The insulating case of a three-pole 690 V air circuit breaker, 10,000 a year, needs a rear half that four M6 screws on 70 × 200 mm hold to an earthed steel plate, from which all depths here are measured. Laid in from the front at a pitch of 70 mm, each pole has an upper and a lower copper bar 50.8 × 15.9 mm with rear faces at 20 mm (the upper one necked to 45.4 mm over its inner 18 mm, the lower one to 38 mm, with two M8 nuts behind it), nut blocks behind the bars' outer ends, a current sensor 54.6 × 44 × 28 mm starting at 6 mm, an arc chute 55 mm wide, and a contact carrier on 12 mm trunnions at 58 mm, where the front half joins, with a hood that swings behind its fingers at a radius of 72 mm; side panels plug into both flanks. Arc gas reaches 5 bar over about 56 × 203 mm a pole, a short circuit pulls a bar's end sideways with 3,600 N, and 240 × 330 mm is available.

Bars 50.8 mm wide at a pitch of 70 mm leave 19.2 mm between poles, so the case itself must insulate. Three chambers 56 mm wide leave partitions of 14 mm. I press it in glass polyester (SMC), which doesn't melt in an arc, round brass inserts for the four mounting screws and the upper bars' screws.

The gas pushes the halves apart with 0.5 MPa × 56 × 203 mm = 5.7 kN a pole, or 17 kN. Eight holes for M5 bolts in the partitions and four for M4 in bosses inside the outer walls share that, about 1.4 kN each on average.

Above its neck, which passes the bosses of the M4 bolts, an upper bar has at most 0.3 mm beside it in its pocket, and guides stand as close to the lower bar's neck, so the side pull goes into the walls and not into the bars' screws.

The joint lies on the trunnions' axis, so the carriers drop into half bearings. Pockets 15 mm deep hollow the back, leaving 5 mm behind the upper bars.

The model, in CadQuery:

```python
"""Base. Glass polyester rear half of the case: three pole chambers with seats for bars, sensors and chutes."""

from math import cos, radians, tan
import cadquery as cq


def about(middle, width):
    return middle - width / 2, middle + width / 2


def sided(side, span):
    return side * span[0], side * span[1]


SIDES = (-1, 1)
DRAFT = 0.5
ROUND_DRAFT = 1
RUN = 0.1
GAP = 0.2  # play between mouldings
BAR_PILOT = 4.2
CASE_CLEAR = 5.5
ROOT_R = 1
SMALL_ROOT_R = 0.5
PITCH = 70
POLES = (-PITCH, 0, PITCH)
PARTITIONS = (-PITCH / 2, PITCH / 2)
WIDTH, HEIGHT = 3 * PITCH, 264
PANEL_T = 2
CASE_W = WIDTH - 2 * PANEL_T
SPLIT_Y = -58
CASE_WALL = 4
CHAMBER_W = 56
POCKET_W, POCKET_H = 53, 26  # terminal pockets, top and bottom
BARRIER_SLOT = (4, 12)  # width and depth of the slots for phase barriers
EDGE_REBATE = (1, 3)
CASE_SCREW_Z = (45, 112, 163, 214)
CASE_NUT_Y = -36
CASE_NUT = (5, 8, 4.7)
OUTER_BOLT_X, OUTER_BOLT_Z, OUTER_CLEAR = 98.4, (75, 175), 4.8  # two M4 through bolts in each outer wall take up to 1.8 kN each at 5 bar
OUTER_BOSS_X, OUTER_BOSS_H = (93.2, 101), 8.8
M4_NUT = (4, 7, 3.2)
OUTER_SLEEVE, OUTER_SLEEVE_HOLE = (5, 4.1, 40), 5.5  # insulates a bolt where it crosses the joint
BAR_PILOT_L = 17
CORE_Z, CORE_W = ((14, 24), (58, 80), (120, 155), (171, 206), (240, 250)), 5  # cored slots in the partitions
REAR_POCKET_Z, REAR_POCKET_D = ((90, 113), (117, 140), (154, 198), (212, 230)), 15
RIB_T, POCKET_R, REAR_POCKET_R, CORE_FLOOR_R = 3, 2, (4, 3), 1.5  # the rear pockets have a radius in their corners, and one round their floors
LIP_T, LIP_D, LIP_Z = 2, 5, ((32, 83), (97, 234))  # labyrinth along the joint
LEDGE_X, LEDGE_H = (25.8, 29), 3  # under the arc chutes and over their lids
BAFFLE_Z, BRACE_Z = (27, 30.6), (70, 80)  # shut the chamber beside the lower bar's neck, and take its side forces
SEAL_GAP = 0.4
ROOF_Z = (HEIGHT - POCKET_H - CASE_WALL, HEIGHT - POCKET_H)  # of a chamber, at its front, where the draft leaves it lowest
MOUNT_Z = (32, 232)  # four M6 fixings on 70 x 200
MOUNT_INSERT, FRAME_INSERT = (6, 13, 9, 14), (5, 10.5, 8, 11.5)  # thread and its depth, diameter, length
INSERT_GROOVE = (0.4, 2)  # depth and width
PEG_D = 4
PEG_L = 3
PEGS = [(-40, z) for z in (40, 224)]
BAR_W = 50.8
BAR_T = 15.875
NECK_W, NECK_R, NECK_Z = 38, 7, 31
BAR_Y = (-20, -20 - BAR_T)
LAND_IN = 2  # how far an upper bar overhangs its land
BOLT_IN = 14
TONGUE_W, TONGUE_T = 30, 3  # of a nut holder, trapped under its bar
UPPER_BAR_Z = 162
UPPER_SCREW_X = (-17.5, 17.5)
UPPER_SCREW_Z = 205
LOWER_SCREW_Z, BAR_SCREW_X = 65, (-11, 11)
LAP_BOLT_Z = 75
LAP_HOLE = 9
LAP_BORE_Y = -9
LAP_NUT = (8, 13, 6.8)
SENSOR_W, SENSOR_Y, SENSOR_Z = 54.6, (-6, -50), (NECK_Z, 59)
CARRIER_AT = (SPLIT_Y, 90)
TRUNNION_D, TRUNNION_X = 12, 31
HOOD_R = 72
HOOD_Z = 147.5
HOOD_ROOM, SHELF_Z = ((-38, 123), (-16, 145)), UPPER_BAR_Z - 0.3  # the slope that clears hood and carrier; the shelf's top
CHUTE_Z = (180, 224)


def across(x):
    """The (y, z) plane at x."""
    return cq.Workplane("YZ", origin=(x, 0, 0))


def placed(piece, places):
    return cq.Workplane().newObject([piece.val().moved(place) for place in places])


def spread(piece, each):
    """The piece, repeated at each x."""
    return placed(piece, [cq.Location((x, 0, 0)) for x in each])


def rounds(points, d, xs):
    """Holes, or pins, along x."""
    return across(min(xs)).pushPoints(points).circle(d / 2).extrude(abs(xs[1] - xs[0]))


def block(xs, ys, zs, draft=DRAFT, each=(0,), r=0):
    """A pad or pocket that draws from the first y to the second, repeated at each x."""
    face = cq.Sketch().rect(abs(xs[1] - xs[0]), abs(zs[1] - zs[0]))
    if r:
        face = face.vertices().fillet(r)
    start = cq.Plane((sum(xs) / 2, ys[0], sum(zs) / 2), (1, 0, 0), (0, ys[1] - ys[0], 0))
    pad = cq.Workplane(start).placeSketch(face).extrude(abs(ys[1] - ys[0]), taper=draft)
    return spread(pad, each)


def bores(points, d, ys, draft=DRAFT):
    """Round holes, or bosses, that draw along y, at points (x, z)."""
    depth = abs(ys[1] - ys[0])
    pin = cq.Solid.makeCone(
        d / 2, d / 2 - depth * tan(radians(draft)), depth, cq.Vector(0, ys[0], 0), cq.Vector(0, ys[1] - ys[0], 0)
    )
    return placed(cq.Workplane(obj=pin), [cq.Location((x, 0, z)) for x, z in points])


def hexagons(points, across_flats, ys):
    """Nut pockets that draw along y, with corners up and down."""
    start = cq.Plane((0, ys[0], 0), (0, 0, 1), (0, ys[1] - ys[0], 0))
    nut = cq.Workplane(start).polygon(6, across_flats / cos(radians(30))).extrude(abs(ys[1] - ys[0]), taper=DRAFT)
    return placed(nut, [cq.Location((x, 0, z)) for x, z in points])


def cored(xs, ys, zs, r, floor_r, draft=DRAFT, each=(0,)):
    """A pocket with radii in its corners and round its floor."""
    floor = "<Y" if ys[1] < ys[0] else ">Y"
    return spread(block(xs, ys, zs, draft, r=r).faces(floor).edges().fillet(floor_r), each)


def channel(width, ys, zs, r):
    """A pocket in each pole, with a radius at the foot of its side walls."""
    return spread(block(about(0, width), ys, zs).faces(">Y").edges("|Z").fillet(r), POLES)


def grid(xs, zs):
    return [(x, z) for x in xs for z in zs]


CASE_SCREWS, MOUNTS = grid(PARTITIONS, CASE_SCREW_Z), grid(PARTITIONS, MOUNT_Z)
OUTER_BOLTS = grid(about(0, 2 * OUTER_BOLT_X), OUTER_BOLT_Z)
UPPER_SCREWS, LAP_BOLTS = (grid([x + dx for x in POLES for dx in xs], [z]) for xs, z in ((UPPER_SCREW_X, UPPER_SCREW_Z), (BAR_SCREW_X, LAP_BOLT_Z)))
LOWER_SCREWS = grid(POLES, [LOWER_SCREW_Z])
MOUNT_INSERTS = [cq.Location((x, 0, z), (1, 0, 0), 90) for x, z in MOUNTS]
BAR_INSERTS = [cq.Location((x, BAR_Y[0], z), (1, 0, 0), -90) for x, z in UPPER_SCREWS]


def insert_blank(size):
    *_, d, length = size
    depth, width = INSERT_GROOVE
    blank = cq.Workplane("XY").circle(d / 2).extrude(length)
    for z in (length / 3, 2 * length / 3):
        ring = cq.Workplane("XY", origin=(0, 0, z - width / 2)).circle(d / 2 + 1).circle(d / 2 - depth).extrude(width)
        blank = blank.cut(ring)
    return blank


def case_ends(body):
    """Barrier slots, edge rebates and the terminal pockets."""
    ys, slant = (0, SPLIT_Y), -SPLIT_Y * tan(radians(DRAFT))
    for end, inward in ((0, 1), (HEIGHT, -1)):
        for (width, depth), each, r in (
            ((POCKET_W, POCKET_H), POLES, POCKET_R + slant),
            (BARRIER_SLOT, PARTITIONS, ROOT_R + slant),
        ):
            zs = (end - inward * depth, end + inward * (depth + slant))
            body = body.cut(block(about(0, width + 2 * slant), ys, zs, each=each, r=r))
    for side in SIDES:
        edge = side * CASE_W / 2
        rebate = cq.Workplane("XZ", origin=(edge, SPLIT_Y, HEIGHT)).rect(2 * EDGE_REBATE[0], 2 * EDGE_REBATE[1]).val()
        way = cq.Vector(-side * slant, -SPLIT_Y, -slant)
        body = body.cut(cq.Workplane(obj=cq.Solid.extrudeLinear(rebate, [], way.normalized() * (way.Length + 1))))
        low, high = PEGS  # a hole and a slot for the side panel's pegs
        depth = (edge, edge - side * (PEG_L + 0.3))
        body = body.cut(rounds([low], PEG_D, depth))
        body = body.cut(across(min(depth)).center(*high).slot2D(PEG_D + 2, PEG_D, 90).extrude(PEG_L + 0.3))
    for x in POLES:
        body = body.cut(rounds([CARRIER_AT], TRUNNION_D + GAP, about(x, 2 * (TRUNNION_X + GAP))))
    return body


def outer_bosses(body, from_y, to_y):
    """A boss inside the outer wall for each of its bolts, from a chamber's floor to the joint, and the hole, which is wider round the sleeve."""
    for side, z in grid(SIDES, OUTER_BOLT_Z):
        body = body.union(block(sided(side, OUTER_BOSS_X), (from_y, SPLIT_Y), about(z, OUTER_BOSS_H), r=ROOT_R))
    sleeve_end = SPLIT_Y + OUTER_SLEEVE[2] / 2
    body = body.cut(bores(OUTER_BOLTS, OUTER_SLEEVE_HOLE, (SPLIT_Y, sleeve_end + GAP)))
    return body.cut(bores(OUTER_BOLTS, OUTER_CLEAR, (sleeve_end, to_y)))


def hood_room():
    """Where the hoods swing in the base; its roof is the shelves' underside."""
    (front, low), (back, high) = HOOD_ROOM
    slope = (
        across(-CHAMBER_W)
        .polyline([(front, low), (back + 1, high + 1), (back + 1, UPPER_BAR_Z), (front, UPPER_BAR_Z)])
        .close()
        .extrude(2 * CHAMBER_W)
    )
    swing = rounds([CARRIER_AT], 2 * (HOOD_R + SEAL_GAP), (-CHAMBER_W, CHAMBER_W))
    room = (
        block(about(0, CHAMBER_W), (SPLIT_Y, back), (low, UPPER_BAR_Z + 1))
        .intersect(slope.intersect(swing))
        .edges()
        .filter(lambda edge: edge.Center().y > BAR_Y[1])
        .fillet(ROOT_R)
    )
    return spread(room, POLES)


base = case_ends(block(about(0, CASE_W), (SPLIT_Y, 0), (0, HEIGHT)))
base = base.cut(channel(CHAMBER_W, (SPLIT_Y, BAR_Y[1]), (POCKET_H - 1, HEIGHT - POCKET_H + 1), ROOT_R))
base = base.cut(channel(BAR_W + 3 * GAP, BAR_Y[::-1], (POCKET_H - 2, HOOD_Z), POCKET_R))
base = base.cut(
    cored(
        about(0, SENSOR_W + 4 * GAP),
        (BAR_Y[1] - ROOT_R, SENSOR_Y[0] + GAP),
        (SENSOR_Z[0] - 2 * GAP, SENSOR_Z[1] + 3 * GAP),
        ROOT_R,
        SMALL_ROOT_R,
        each=POLES,
    )
)
for side in SIDES:
    for z in (CHUTE_Z[0] - LEDGE_H, ROOF_Z[0]):
        base = base.union(block(sided(side, LEDGE_X), (BAR_Y[1], SPLIT_Y + LIP_D + 1), (z, z + LEDGE_H), each=POLES))
    beside_neck = sided(side, (NECK_W / 2 + RUN, CHAMBER_W / 2))
    shoulder = bores([(side * (NECK_W / 2 + NECK_R), NECK_Z)], 2 * NECK_R - 3 * RUN, BAR_Y)
    base = base.union(spread(block(beside_neck, BAR_Y, BAFFLE_Z).intersect(shoulder), POLES))
    base = base.union(block(beside_neck, BAR_Y, BRACE_Z, each=POLES))
    for low, high in LIP_Z:
        lip_x = sided(side, (CHAMBER_W / 2 - 1, CHAMBER_W / 2 + LIP_T + GAP))
        base = base.cut(block(lip_x, (SPLIT_Y, SPLIT_Y + LIP_D + GAP), (low - GAP, high + GAP), each=POLES))

# The upper bars lie on lands, so that their square edges clear the radius
land_y = BAR_Y[0] + ROOT_R
land_x, land_z = about(0, BAR_W - 2 * LAND_IN), (UPPER_BAR_Z + LAND_IN, ROOF_Z[1] - 2 * LAND_IN)
base = base.cut(
    cored(about(0, BAR_W + 3 * GAP), (BAR_Y[1], land_y), (SHELF_Z, HEIGHT - BOLT_IN), POCKET_R, ROOT_R, each=POLES)
)
base = base.union(block(land_x, (land_y, BAR_Y[0]), land_z, each=POLES, r=ROOT_R))
land_roots = [
    edge
    for x in POLES
    for edge in base.edges(
        cq.selectors.BoxSelector(
            (x + land_x[0] - 0.5, land_y - 0.5, land_z[0] - 0.5),
            (x + land_x[1] + 0.5, land_y + 0.5, land_z[1] + 0.5),
            boundingbox=True,
        )
    ).vals()
]
base = base.newObject(land_roots).fillet(SMALL_ROOT_R)
base = base.cut(hood_room())
base = outer_bosses(base, BAR_Y[0] + ROOT_R, -REAR_POCKET_D)
for z in (POCKET_H, HEIGHT - POCKET_H):
    base = base.cut(block(about(0, TONGUE_W + 2 * GAP), (BAR_Y[0], BAR_Y[0] + TONGUE_T), about(z, 2 * TONGUE_T), each=POLES))
for zs in REAR_POCKET_Z:
    for side in SIDES:
        base = base.cut(cored(sided(side, (RIB_T / 2, BAR_W / 2)), (0, -REAR_POCKET_D), zs, *REAR_POCKET_R, ROUND_DRAFT, POLES))
for zs in CORE_Z:
    base = base.cut(cored(about(0, CORE_W), (0, SPLIT_Y + 2 * CASE_WALL), zs, POCKET_R, CORE_FLOOR_R, each=PARTITIONS))
base = base.cut(
    cored(
        about(0, CORE_W + 1),
        (0, CASE_NUT_Y + CASE_NUT[2]),
        (CASE_SCREW_Z[0], CASE_SCREW_Z[-1]),
        POCKET_R,
        CORE_FLOOR_R,
        each=PARTITIONS,
    )
)
slant = REAR_POCKET_D * tan(radians(DRAFT))
for side, z in grid(SIDES, OUTER_BOLT_Z):  # the notches in the rear edges hold the outer bolts' nuts
    notch_x = sided(side, (OUTER_BOSS_X[0] - slant, WIDTH / 2 + slant))
    base = base.cut(block(notch_x, (0, -REAR_POCKET_D), about(z, M4_NUT[1] + GAP + 2 * slant), r=ROOT_R + slant))
base = base.cut(hexagons(CASE_SCREWS, CASE_NUT[1] + GAP - 2 * CASE_NUT_Y * tan(radians(DRAFT)), (0, CASE_NUT_Y)))
base = base.cut(bores(CASE_SCREWS, CASE_CLEAR, (CASE_NUT_Y, SPLIT_Y), -DRAFT))
base = base.cut(bores(LOWER_SCREWS, BAR_PILOT, (BAR_Y[0], BAR_Y[0] + BAR_PILOT_L)))
base = base.cut(hexagons(LAP_BOLTS, LAP_NUT[1] + 2 * GAP, (BAR_Y[0], BAR_Y[0] + LAP_NUT[2] + GAP)))
base = base.cut(bores(LAP_BOLTS, LAP_HOLE, (BAR_Y[0], LAP_BORE_Y)))
base = base.cut(placed(insert_blank(MOUNT_INSERT), MOUNT_INSERTS))
base = base.cut(placed(insert_blank(FRAME_INSERT), BAR_INSERTS))

result = base
```
